Job: carry a ducted propeller and take its torque from a gearbox, in an oil-filled pod. Distances run aft from the end of the gearbox's output shaft.

- Coupling: bore 14 mm, reaches to 19 mm, key 5 x 5 x 16 mm.
- Two angular contact bearings, bore 20 mm, from 28 to 56 mm, clamped by an M20 x 1 lock nut, 6 mm thick, on their forward side.
- Lip seal for a 20 mm shaft, from 63.5 to 70.5 mm; sea water beyond it.
- Hub: bore 16 mm, from 73 to 121 mm, key 5 x 5 x 32 mm. Held by an M12 nut on a 2.5 mm washer at 25 N m.
- Free length ends at 141 mm.
- Torque 4.5 N m at cruise, 24 N m at peak; thrust up to 280 N either way.
- Two a year.

The aft half runs in the sea and under a seal lip, where a plated or anodised surface would wear through. So the shaft is solid 316, turned and then keywayed.

A 26 mm collar behind the bearings and the lock nut ahead of them clamp both inner rings, so thrust passes either way. The M20 x 1 thread has the journal's own diameter, and the bearings slide on over it.

The 20 mm journal goes on under the seal to 73 mm. There it drops to 16 mm, and the step is the hub's seat. The seat for the hub is 47.5 mm long, half a millimetre shorter than the hub, so the nut clamps the hub and not the shaft.

The seal comes on from aft, and its free lip is about 1 mm smaller than the journal. The step's 0.3 mm chamfer is too small to lead it, and would cut it. The usual lead, down to 18 mm, would leave the hub only about 35 mm2 to seat on, and the nut's 10.4 kN would press that with 300 MPa, where 316 yields at about 205. So the chamfer stays small, and the seal goes on over a greased plastic sleeve, which stands on the 16 mm seat against the step and widens toward it from 17 to 20 mm. The sleeve comes with the shaft, for later seals too, and passes only while the hub's key is out.

The weakest place in torsion is the 14 mm end, where a 3 mm keyway leaves about an 11 mm core: 24 N m gives 92 MPa in shear. A 9.4 mm neck ends the M12 thread. The shaft is 139 mm long.

CAD program (CadQuery, mm):

```python
"""Propeller shaft. z runs aft; the end of the gearbox's output shaft, from which the brief measures, lies at z = 78."""

import cadquery as cq

GEARBOX_Z = 12
GEARBOX_LEN = 48
OUTPUT_D = 14
STUB = 18
MAIN_BEARING = (20, 47, 14)
MAIN_Z = 106
SHOULDER_Z = MAIN_Z + 2 * MAIN_BEARING[2]
SHAFT_Z = GEARBOX_Z + GEARBOX_LEN + STUB + 1
HUB_Z = 151
HUB_LEN = 48
HUB_BORE = 16
SHAFT_END = 218
HUB_MID = HUB_Z + HUB_LEN / 2
LEAD_IN = 0.5


def keyseat(place, width, length, depth):
    """A round-ended keyway whose floor lies at the place, along the shaft."""
    return cq.Workplane("YZ", origin=place).slot2D(length, width, 90).extrude(depth + 1)


def key_seat(d, z, depth):
    """Where a key lies in a shaft of diameter d."""
    return (d / 2 - depth, 0, z)


SHAFT_KEY, HUB_KEY = key_seat(OUTPUT_D, SHAFT_Z + STUB / 2, 3), key_seat(HUB_BORE, HUB_MID, 3)
MIDDLE_KEY = (5, 16)
LARGE_KEY = (5, 32)


def make_propeller_shaft():
    stub, journal, hub = OUTPUT_D / 2 - 0.01, MAIN_BEARING[0] / 2, HUB_BORE / 2 - 0.01
    thread, nut = SHAFT_Z + STUB, HUB_Z + HUB_LEN - 0.5
    # The step at HUB_Z is the hub's seat, so its chamfer is small: the seal goes on over a tapered sleeve
    return (
        cq.Workplane("XZ")
        .polyline([
            (0, SHAFT_Z),
            (stub - LEAD_IN, SHAFT_Z), (stub, SHAFT_Z + LEAD_IN),
            (stub, thread),
            (journal - 0.7, thread), (journal, thread + 0.7),
            (journal, SHOULDER_Z), (journal + 3, SHOULDER_Z),
            (journal + 3, SHOULDER_Z + 4), (journal, SHOULDER_Z + 4),
            (journal, HUB_Z - 0.3), (journal - 0.3, HUB_Z),
            (hub, HUB_Z),
            (hub, nut - LEAD_IN), (hub - LEAD_IN, nut),
            (4.7, nut), (4.7, nut + 3), (6, nut + 3),
            (6, SHAFT_END - 1.1), (6 - 1.1, SHAFT_END),
            (0, SHAFT_END),
        ])
        .close()
        .revolve(360, (0, 0), (0, 1))
        .cut(keyseat(SHAFT_KEY, *MIDDLE_KEY, 3))
        .cut(keyseat(HUB_KEY, *LARGE_KEY, 3))
    )


result = make_propeller_shaft()
```
